We need the pivot edge for a laboratory balance, two per balance, 40,000 a year. It sits crosswise in a cast beam 12 mm wide and sticks out on both sides.

Datum: the middle of the edge. On each side an agate with a 120° V supports the edge from 11.0 to 14.5 mm out. A hard polished plate at 14.5 mm limits end play; rubbing there must be as small as possible. The slots round the projecting ends are 5.2 mm wide, and one pair is closed 5.1 mm behind the edge.

The worst load is 9 N, shared by the two ends. The hanger on one knife swings up to 13.5° either way and must not bind in the V. It will never be oiled, and the edge has to stay sharp against stone.

Agate is harder than ordinary steel, so the edge is O1 tool steel, hardened to 61 HRC and then ground on flanks, sides and back. It is sawn from flat stock first.

A 60° edge in a 120° V leaves 30° free on each side, more than twice the swing asked for. The section is 3 mm thick and 4.5 mm high, which passes the slots. Above the flanks, 1.9 mm of parallel side and a flat back give the beam firm faces to grip.

The edge is 28.4 mm long, 0.3 mm short of the plate at each end. The end faces fall back by 15°, so the back is 26.0 mm long. Only the two points of the edge can touch the plates, and there friction has almost no lever arm.

The part in FreeCAD (millimetres):

```python
"""Knife. The edge lies along x. The ends fall back, so that only the edge's points touch the friction plates."""

from math import radians, tan

import FreeCAD as App
import Part
from FreeCAD import Vector

KNIFE_L = 28.4
KNIFE_T = 3
KNIFE_H = 4.5
KNIFE_ANGLE = 60
KNIFE_END = 15


def slope(angle):
    return tan(radians(angle))


def both_sides(points):
    """An outline from its half on the +x side."""
    return points + [(-x, y) for x, y in reversed(points)]


def knife_section():
    """The edge lies at the origin, the back toward +y."""
    half = KNIFE_T / 2
    flank = half / slope(KNIFE_ANGLE / 2)
    return [(0, 0), *both_sides([(half, flank), (half, KNIFE_H)])]


def prism(points, direction):
    return Part.Face(Part.makePolygon(points + points[:1])).extrude(direction)


back = KNIFE_L / 2 - KNIFE_H * slope(KNIFE_END)
ends = prism(
    [Vector(x, y, -KNIFE_T) for x, y in both_sides([(KNIFE_L / 2, 0), (back, KNIFE_H)])],
    Vector(0, 0, 2 * KNIFE_T),
)
knife = prism(
    [Vector(-KNIFE_L / 2, y, z) for z, y in knife_section()],
    Vector(KNIFE_L, 0, 0),
).common(ends)

result = knife
Part.show(result)
```
